A smooth roller bends the back of a 10 mm wide toothed belt toward its drive pulley; it runs on two 685 ball bearings (5 x 11 x 5 mm, inner ring 6.9 mm across) side by side on a fixed 5 mm pin, with a 6.8 mm sleeve at each end, and the belt's back must pass 12 mm from the pin's axis. Measured along the pin from the cover below, the bearings start at 3.25 mm, the belt's edges lie at 4 and 14 mm and the pocket's roof is at 16.5 mm, while the nearest wall or pulley flange stands 12.47 mm from the axis. With 600 needed a year, each must carry 182 N, always from the same side, at up to 2,300 rpm in light dust.

The belt line fixes the outside at 24 mm, which leaves 0.47 mm to the nearest neighbour. The rim is 11.5 mm long, so it reaches 0.75 mm past each edge of the belt. It has no flanges, and its edges are broken by 0.3 mm.

The load stands still while the outer rings turn, so loose rings would creep in their seat. The seat is 10.99 mm to N7, a light press on the 11 mm rings. It is 10 mm deep and takes both bearings from one side, against a shoulder 1.5 mm thick. The shoulder's 9.5 mm bore clears the inner ring and the sleeve.

The roller is turned from aluminium 6061, which is light to spin up and strong enough for the bearings' load. The belt's middle lies 0.75 mm from the joint between them, toward the shoulder, so the bearing there carries 118 N and the other 64 N. Rim and seat are cut in one chucking so that the belt runs true.

The model, in build123d:

```python
"""Idler. z = 0 is the seat's open end, which faces the cover from 3.25 mm above it."""

from build123d import *

IDLER_BEARING = (5, 6.9, 11, 5)  # 685
LEAD_IN = 0.5  # the default in seat(); this part's seat and outer edges have the finer one
FINE_LEAD_IN = 0.3
IDLER_D = 24
IDLER_L = 11.5
IDLER_SHOULDER_D = 9.5
IDLER_SEAT_D, IDLER_SEAT_L = 10.99, 2 * IDLER_BEARING[3]  # N7, for two bearings
TOP = (Align.CENTER, Align.CENTER, Align.MAX)


def half_section(points):
    """The (radius, z) outline of a round piece, to revolve about Z."""
    with BuildSketch(Plane.XZ) as section:
        with BuildLine():
            Polyline(*points, close=True)
        make_face()
    return section.sketch


def ring_section(bore, outside, length, lead=0.0):
    """The same for a ring on z = 0, with its outer edges broken."""
    r, R = bore / 2, outside / 2
    rim = [(R - lead, 0), (R, lead), (R, length - lead), (R - lead, length)] if lead else [(R, 0), (R, length)]
    return half_section([(r, 0), *rim, (r, length)])


def seat(d, depth, lead=LEAD_IN):
    """A flat-bottomed seat with a lead-in, at each current place."""
    Cylinder(d / 2, depth, align=TOP, mode=Mode.SUBTRACT)
    Cone(d / 2, d / 2 + lead, lead, align=TOP, mode=Mode.SUBTRACT)


with BuildPart() as idler:
    revolve(ring_section(IDLER_SHOULDER_D, IDLER_D, IDLER_L, FINE_LEAD_IN), Axis.Z)
    with Locations(Plane.XY.rotated((180, 0, 0))):
        seat(IDLER_SEAT_D, IDLER_SEAT_L, FINE_LEAD_IN)

result = idler.part
```
